This is the lowest deck of a wheeled robot base that must not tip, so weight is welcome here; its underside lies 28 mm above the floor, and five are needed a year. Measured from its centre, with x sideways, four legs 30 mm wide stand on it at 30 degrees to x, with M8 threads at radii 168 and 186 mm, and each pulls outward with up to 1.4 kN; four 12 mm guide rods with M6 threads stand at x ±246, y ±60, two ribs with M4 threads at each of y ±196 (x ±11), electrical boxes with M4 feet along y = -72, 76 and 150, and two sensors with M4 feet at x ±229, y 43 and 75. Between each pair of rods a sprung wheel carrier, 68 mm wide and starting at x = 228, sinks up to 13 mm below the deck's top, its wheel's rim turns from x = 260 outward, and a shell of 220 mm inside radius surrounds the deck, open at both sides for wheels and legs where |y| is below 160.

Since weight helps, I take 8 mm S235: the deck comes to about 6.6 kg, against 2.3 in aluminium. A laser cuts the outline, and the holes are drilled and tapped in a jig, which suits five a year. Paint keeps off rust.

The deck is a disc of 208 mm radius, inside the shell. Two wings, 160 mm wide, run out to x = ±258 to carry the guide rods, and end 2 mm short of the wheels' rims. Each wing has a notch 76 mm wide from x = 195 outward, so the sinking wheel carrier has 4 mm on each side.

Legs, rods and ribs are screwed from below through clearance holes. The boxes stand on top, and 8 mm of steel gives their M4 screws a full thread without nuts underneath. Four rounded windows open the middle of the plate.

The part in FreeCAD (millimetres):

```python
"""Bottom deck. z = 0 is the floor, 28 mm under the deck; x and y count from the deck's centre."""

import math
import FreeCAD as App
import Part
from FreeCAD import Vector

SEAM_ROW = 11
BOTTOM_DECK = (28, 8, 208)
RIB_FOOT = 196
BRACKET_X = 236
BRACKET_T = 20
DECK_WING = (258, 80)
WING_NOTCH = (195, 76)
GUIDE_Y = 60
SWITCH_SIZE, SWITCH_GAP = (20, 12, 12), 1.2  # a wheel's drop switch, and how far its face stands from the aluminium bracket
SWITCH_BACK = BRACKET_X - SWITCH_GAP - SWITCH_SIZE[1]
OUTRIGGER_ANGLE = 30
OUTRIGGER_ROOT = (158, 196)
DECK_WINDOW = (30, 60, 12)
CLEARANCE = {4: 4.5, 6: 6.6, 8: 9}
BOTH = (1, -1)


def sin(degrees):
    return math.sin(math.radians(degrees))


def cos(degrees):
    return math.cos(math.radians(degrees))


def polar(r, angle, z=0):
    return (r * cos(angle), r * sin(angle), z)


def tapped(points, m, depth):
    return [Part.makeCylinder(m / 2, depth + 2, Vector(x, y, z - 1)) for x, y, z in points]


def clear(points, m, depth):
    """Clearance holes."""
    return [Part.makeCylinder(CLEARANCE[m] / 2, depth + 2, Vector(x, y, z - 1)) for x, y, z in points]


def outrigger_angles():
    return (OUTRIGGER_ANGLE, 180 - OUTRIGGER_ANGLE, 180 + OUTRIGGER_ANGLE, -OUTRIGGER_ANGLE)


def root_screws():
    return (OUTRIGGER_ROOT[0] + 10, OUTRIGGER_ROOT[1] - 10)


def corners(x, y, z):
    return [(a * x, b * y, z) for a in BOTH for b in BOTH]


def frame_screws(z, depth):
    """Clearance holes for the legs (outriggers) and the wheels' guide rods."""
    outrigger = clear([polar(r, a, z) for a in outrigger_angles() for r in root_screws()], 8, depth)
    guide = clear(corners(BRACKET_X + BRACKET_T / 2, GUIDE_Y, z), 6, depth)
    return outrigger + guide


# name, size, at, turn
UNITS = [
    ("Wheel amplifier", (76, 36, 110), ((-54, -72), (54, -72)), 0),
    ("Contactor", (50, 44, 58), ((-48, 76), (48, 76)), 0),
    ("Fuse block", (110, 34, 36), ((0, 150),), 0),
    ("Wheel drop switch", SWITCH_SIZE, tuple((s * (SWITCH_BACK + SWITCH_SIZE[1] / 2), GUIDE_Y - 1) for s in BOTH), 90),
]


def unit_ears(size):
    return [s * (size[0] / 2 + 6) for s in BOTH]


def unit_screws(z, depth):
    points = [(x + ear * cos(turn), y + ear * sin(turn), z)
              for name, size, at, turn in UNITS for x, y in at for ear in unit_ears(size)]
    return tapped(points, 4, depth)


def rounded_plate(x, y, w, h, r, z, t):
    """A plate centred on x, y, with its upright edges rounded."""
    box = Part.makeBox(w, h, t, Vector(x - w / 2, y - h / 2, z))
    return box.makeFillet(r, [e for e in box.Edges if e.BoundBox.ZLength > t / 2])


def deck_plate(deck, windows):
    z, t, r = deck
    plate = Part.makeCylinder(r, t, Vector(0, 0, z))
    wings = rounded_plate(0, 0, 2 * DECK_WING[0], 2 * DECK_WING[1], 12, z, t)
    plate = plate.fuse(wings).removeSplitter()
    return plate.cut([rounded_plate(x, y, w, h, DECK_WINDOW[2], z - 1, t + 2) for x, y, w, h in windows])


def make_bottom_deck():
    (z, t, _), (start, width) = BOTTOM_DECK, WING_NOTCH
    notches = [(s * DECK_WING[0], 0, 2 * (DECK_WING[0] - start), width) for s in BOTH]
    deck = deck_plate(BOTTOM_DECK, [(0, 0, 110, 84), (125, 0, 110, 84), (-125, 0, 110, 84), (0, -138, 170, 64), *notches])
    holes = frame_screws(z, t) + clear(corners(SEAM_ROW, RIB_FOOT, z), 4, t) + unit_screws(z, t)
    return deck.cut(holes)


result = make_bottom_deck()
Part.show(result)
```
